- Keeps router dust out of a small electrical box; the lid comes off for service and must seal again.
- Box rim: 160 × 80 mm outside, made of 1.5 mm sheet, with small steps possible at the corners.
- Lid: flat, 161.5 × 81.5 mm, corners rounded to 1.5 mm. It rests on pillars that hold it 2 mm above the rim.
- Pillars, from the box's centre: (±39, −23) and (±56, 29), each a hexagon 5.5 mm across flats. They must stay free.
- Only four M3 screws hold the lid, so the seal must close with little force.
- Needed: 100 a year.

The pillars fix the gap at 2 mm, whatever the screws do. A foam 3 mm thick is then always squeezed by 1 mm, a third of its thickness. That takes up small steps in the rim without bowing the lid.

The gasket is a closed frame, laser-cut from closed-cell foam in one piece, so there is no joint at a corner. Its outline is the lid's own, 161.5 × 81.5 mm, which makes it easy to place when it is glued on. It then stays with the lid during service.

The frame is 6 mm wide. The 1.5 mm rim presses into it with 0.75 mm to spare outside and 3.75 mm inside, so a lid that sits slightly off centre still seals. The nearest pillars stay at least 2.5 mm clear of its inner edge.

The part in OpenSCAD (millimetres):

```openscad
// Lid gasket.

$fn = 96;

SHEET = 1.5;
GASKET_W = 6;
GASKET_T = 3;
BOX = [160, 80];

eps = 0.01;

module rectangle_rounded(size, r) {
    offset(r = r)
        square([size.x - 2 * r, size.y - 2 * r], center = true);
}

// gasket
difference() {
    linear_extrude(height = GASKET_T)
        rectangle_rounded([BOX.x + SHEET, BOX.y + SHEET], SHEET);

    translate([0, 0, -eps])
        linear_extrude(height = GASKET_T + 2 * eps)
            rectangle_rounded([BOX.x + SHEET - 2 * GASKET_W, BOX.y + SHEET - 2 * GASKET_W], SHEET);
}
```
